A countertop food warmer needs its underside closed by a plate that also carries the feet. All positions are from the plate's centre. The housing above is 252.7 mm square outside, with 15 mm flanges turned inward, and takes M3 screws 118.8 mm to left and right and 70 mm to front and rear. Four rubber feet, 28 mm across and 13 mm high, sit 96 mm out in both directions, each held by an M3 screw from below. Each foot carries 31 N when the warmer is full. A 4 mm reset button comes down through the plate, 66 mm behind the centre. Air must enter to cool the space round a 200 W heater, and spilled soup must drain. Wiring leaves 10 mm free above the plate. People lift the warmer by this edge. The yearly need is 4,000.

The plate sees damp and now and then spilled soup, but no food that is eaten, so 430 stainless is enough and costs less than 304. It is turret-punched from 0.91 mm sheet, and its edges are brushed because fingers go under them.

At 250 mm square it stays 1.3 mm inside the walls all round. The feet stand about 15 mm inboard of the flange edges, so the plate bends there: 31 N × 15 mm = 465 N·mm. Even if only the foot's 28 mm width carried this, the stress would be about 120 MPa, below the steel's yield of over 200 MPa.

Ten louvres, 64 by 8 mm, are formed upward in two rows. Each opens a slit about 4 mm high that lets air in, and water on the plate runs out over its lower edge. They rise 5 mm above the plate, clear of the wiring.

The foot positions have 4.5 mm pilots for weld nuts, since the sheet is too thin to thread. The button's hole is 8 mm, which leaves 2 mm all round.

CAD program (FreeCAD, mm):

```python
"""Bottom plate."""

import FreeCAD as App
import Part
from FreeCAD import Vector

T = 0.76
WIDTH = 255
COVER_PLAY = 0.4  # gap at each side between the housing and the top cover, WIDTH across, that fits over it
WALL = WIDTH / 2 - T - COVER_PLAY  # centre to the outside of a wall
FOOT_PITCH = 192
PLATE_W = 250
PLATE_T = 0.91
PLATE_R = 5
FLANGE = 15
PLATE_SCREW_X, PLATE_SCREW_PITCH = WALL - FLANGE / 2, 140
LOUVRE_L, LOUVRE_W, LOUVRE_H = 64, 8, 5
VENTS, VENT_PITCH, VENT_X = 5, 22, 55
CLEAR_M3 = 3.8
PILOT_D = 4.5  # for a DIN 929 M3 weld nut
PROTECTOR_Y = 66
BUTTON_HOLE_D = 8


def prism(points, direction):
    return Part.Face(Part.makePolygon(points + points[:1])).extrude(direction)


def hole(x, y, d):
    return Part.makeCylinder(d / 2, PLATE_T + 2, Vector(x, y, -1))


# A ramp along y, with both ends sloping in at 45 degrees
louvre = prism(
    [
        Vector(-LOUVRE_L / 2, -LOUVRE_W / 2, 0),
        Vector(-LOUVRE_L / 2, LOUVRE_W / 2, 0),
        Vector(-LOUVRE_L / 2, -LOUVRE_W / 2, LOUVRE_H),
    ],
    Vector(LOUVRE_L, 0, 0),
).common(
    prism(
        [
            Vector(-LOUVRE_L / 2, -LOUVRE_W / 2, 0),
            Vector(LOUVRE_L / 2, -LOUVRE_W / 2, 0),
            Vector(LOUVRE_L / 2 - LOUVRE_H, -LOUVRE_W / 2, LOUVRE_H),
            Vector(-LOUVRE_L / 2 + LOUVRE_H, -LOUVRE_W / 2, LOUVRE_H),
        ],
        Vector(0, LOUVRE_W, 0),
    )
)
louvres = [
    louvre.translated(Vector(x, (i - (VENTS - 1) / 2) * VENT_PITCH, 0))
    for x in (-VENT_X, VENT_X)
    for i in range(VENTS)
]

plate = Part.makeBox(PLATE_W, PLATE_W, PLATE_T, Vector(-PLATE_W / 2, -PLATE_W / 2, 0))
corners = [e for e in plate.Edges if e.BoundBox.ZLength > PLATE_T / 2]
plate = plate.makeFillet(PLATE_R, corners)

holes = [hole(0, PROTECTOR_Y, BUTTON_HOLE_D)]
for i in (-1, 1):
    for j in (-1, 1):
        holes.append(hole(i * PLATE_SCREW_X, j * PLATE_SCREW_PITCH / 2, CLEAR_M3))
        holes.append(hole(i * FOOT_PITCH / 2, j * FOOT_PITCH / 2, PILOT_D))

plate = (
    plate.cut(holes)
    .multiFuse([s.translated(Vector(0, 0, PLATE_T)) for s in louvres])
    .cut(louvres)
    .removeSplitter()
)

result = plate
Part.show(result)
```
